On top of a pallet robot's turntable lies the plate that carries two load beams. From the turntable's centre, the ring below is 290 mm across, with twelve M8 threads on a 274 mm circle, the first at 15°. Two 6 mm dowels stand 8 mm proud at ±137 mm, and their spacing may scatter by 1 mm either way. The beams are centred 250 mm to either side and held by M10 screws at 200 and 300 mm out, 330 mm ahead and behind. Each beam brings 2.95 kN, and a hard stop adds 760 Nm fore and aft. A camera looks up through the middle and needs 130 mm clear. A pallet runner passes 5 mm above the plate. The plate must stay within 860 mm of width and 910 mm of length, and be light; 1,500 a year.

Weight speaks for aluminium: 12 mm of 6061-T6 comes to 20 kg, where steel of the same thickness would be 57. The plate is 770 × 900 mm with ends bowed at R600. If only the ring's width resists, less two countersinks, the section is 254 × 12²/6 = 6,100 mm³. The beams' overhang of 105 mm then gives 51 MPa. Even if the hard stop's whole moment bent the same section, it would add 125, together still under the yield of about 240.

The ring's screws are countersunk, because a cap head would foul the runner 5 mm above. One dowel enters a reamed 6.05 mm hole and the other a slot 8 mm long on the dowels' line, which absorbs their scatter. The beams' M10 threads are tapped right through. The outline and the 150 mm camera opening are laser-cut, and a router then cuts the slot and breaks the edges by 0.5 mm.

The model, in build123d:

```python
"""Top plate."""

import math
from build123d import *

LENGTH = 910
EDGE_BREAK = 0.5
PLATE_T = 12
PLATE_W = 770
PLATE_BOW_R = 600
PLATE_HOLE = 150
PLATE_L = LENGTH - 10  # each end stays 5 mm inside the permitted length
BEAM_X = 250
BEAM_BOLT_X = 50
BEAM_BOLT_Y = 330


def corners(x, y, at=(0, 0)):
    return [(at[0] + a * x, at[1] + b * y) for a in (-1, 1) for b in (-1, 1)]


def circle_of(d, angles, at=(0, 0)):
    return [(at[0] + d / 2 * math.cos(math.radians(a)), at[1] + d / 2 * math.sin(math.radians(a))) for a in angles]


def both(x, y):
    return [(-x, y), (x, y)]


BEAM_BOLTS = [p for side in (-1, 1) for p in corners(BEAM_BOLT_X, BEAM_BOLT_Y, (side * BEAM_X, 0))]
OUTER_BOLTS = circle_of(274, range(15, 360, 30))
DOWEL_D = 6
OUTER_DOWELS = both(137, 0)
DOWEL_FIT = DOWEL_D + 0.05
DOWEL_SLOT = 8
DOWEL_SLOT_DEPTH = 10


def rods(points, d, z0, z1, plane=Plane.XY):
    """Cylinders at the points of a plane, from z0 to z1 along its normal: holes, pins and bosses."""
    return [plane * Pos(u, v, min(z0, z1)) * Solid.make_cylinder(d / 2, abs(z1 - z0)) for u, v in points]


def dowel_slot(at, depth):
    """Lies along the line of two dowels, so that their distance may scatter; depth is signed, from z = 0."""
    with BuildPart() as slot:
        with BuildSketch() as outline:
            with Locations(at):
                SlotOverall(DOWEL_SLOT, DOWEL_FIT)
        extrude(outline.sketch, amount=depth)
    return slot.part


def plate_outline():
    with BuildSketch() as outline:
        Rectangle(PLATE_W, 2 * PLATE_L)
        for end in (1, -1):
            with Locations((0, end * (PLATE_BOW_R - PLATE_L / 2))):
                Circle(PLATE_BOW_R, mode=Mode.INTERSECT)
        fillet(outline.vertices(), 20)
        Circle(PLATE_HOLE / 2, mode=Mode.SUBTRACT)  # the upper camera looks through
    return outline.sketch


with BuildPart() as plate:
    extrude(plate_outline(), amount=PLATE_T)
    add([*rods(OUTER_DOWELS[:1], DOWEL_FIT, 0, PLATE_T), dowel_slot(OUTER_DOWELS[1], DOWEL_SLOT_DEPTH)], mode=Mode.SUBTRACT)
    levels = plate.edges().group_by(Axis.Z)
    chamfer(levels[0] + levels[-1], EDGE_BREAK)
    with Locations(*[(x, y, PLATE_T) for x, y in OUTER_BOLTS]):
        CounterSinkHole(4.5, 1.12 * 8, counter_sink_angle=90)
    add(rods(BEAM_BOLTS, 10, 0, PLATE_T), mode=Mode.SUBTRACT)

result = plate.part
```
